- Job: one of two long members of a small cart's welded chassis, 280 mm apart between centrelines.
- Positions along it, from its rear end:
  - 30 mm square cross members butt against its inner face at 20, 264, 527 and 622 mm. The last ends flush with the member's front end.
  - A rack post stands on top at 62 mm. An anti-tip strut is welded below at 22 mm.
  - Vertical M8 bolts hold the transaxle at 155 and 219 mm, and the battery at 429.5 mm. Each passes through a welded-in tube of 13 mm outside diameter.
- Worst load: the cart rears up, and 343 N acts upward on the strut's wheel, 77 mm behind the rear end.
- Room: at the front end a steered tyre sweeps past, so stay within 18 mm of the centreline.
- Outdoors, on wet ground.
- 20 a year.

The worst bending comes when the cart rests on its anti-tip wheels. At the battery bolt the lever is 429.5 + 77 = 506 mm, so the member sees at most 343 × 506 = 174 N m there, less what the weights in between take off.

I take 30 × 30 × 2 mm square tube in S235, which matches the cross members and gives them a flat face to weld to. Even if I count the bolt holes and their countersinks as empty, the section modulus is about 1,140 mm³, and the stress is 153 MPa against a yield of 235 MPa. Its half width of 15 mm stays inside the tyre's limit.

The tube is sawn to 637 mm and drilled through top and bottom at the three bolt stations. Each 13 mm hole is countersunk to 15.4 mm, so the weld round the inserted tube can be ground flush and the bolted parts sit flat. Powder coating follows once the whole frame is welded.

CAD program (CadQuery, mm):

```python
"""Side member. It lies along z with its front end at +z and its top at +y; z = 0 is mid-length, 318.5 mm from the rear end."""

import cadquery as cq

BOX = 30
BOX_WALL = 2
FRAME_FRONT = 245
FRAME_BACK = -392
BATTERY_X = 37.5
CRUSH_D, WELD_CHAMFER = 13, 1.2  # tubes that carry the bolts' clamp force through the frame
REAR_X = -205
PAD_HOLES = 64


def box_section(size, wall, length):
    inner = size - 2 * wall
    bore = cq.Workplane("XY").box(inner, inner, length).edges("|Z").fillet(wall / 2)
    return cq.Workplane("XY").box(size, size, length).edges("|Z").fillet(1.5 * wall).cut(bore)


SIDE_LENGTH = FRAME_FRONT - FRAME_BACK
SIDE_MIDDLE = (FRAME_FRONT + FRAME_BACK) / 2
SIDE_HOLES = [x - SIDE_MIDDLE for x in (REAR_X - PAD_HOLES / 2, REAR_X + PAD_HOLES / 2, BATTERY_X)]
length = SIDE_LENGTH
holes = SIDE_HOLES

part = box_section(BOX, BOX_WALL, length)
for s in (-1, 1):
    side = cq.Plane(origin=(0, s * BOX / 2, 0), xDir=(0, 0, 1), normal=(0, s, 0))
    part = (
        part.copyWorkplane(cq.Workplane(side))
        .pushPoints([(z, 0) for z in holes])
        .cskHole(CRUSH_D, CRUSH_D + 2 * WELD_CHAMFER, 90, depth=BOX / 2)
    )

result = part
```
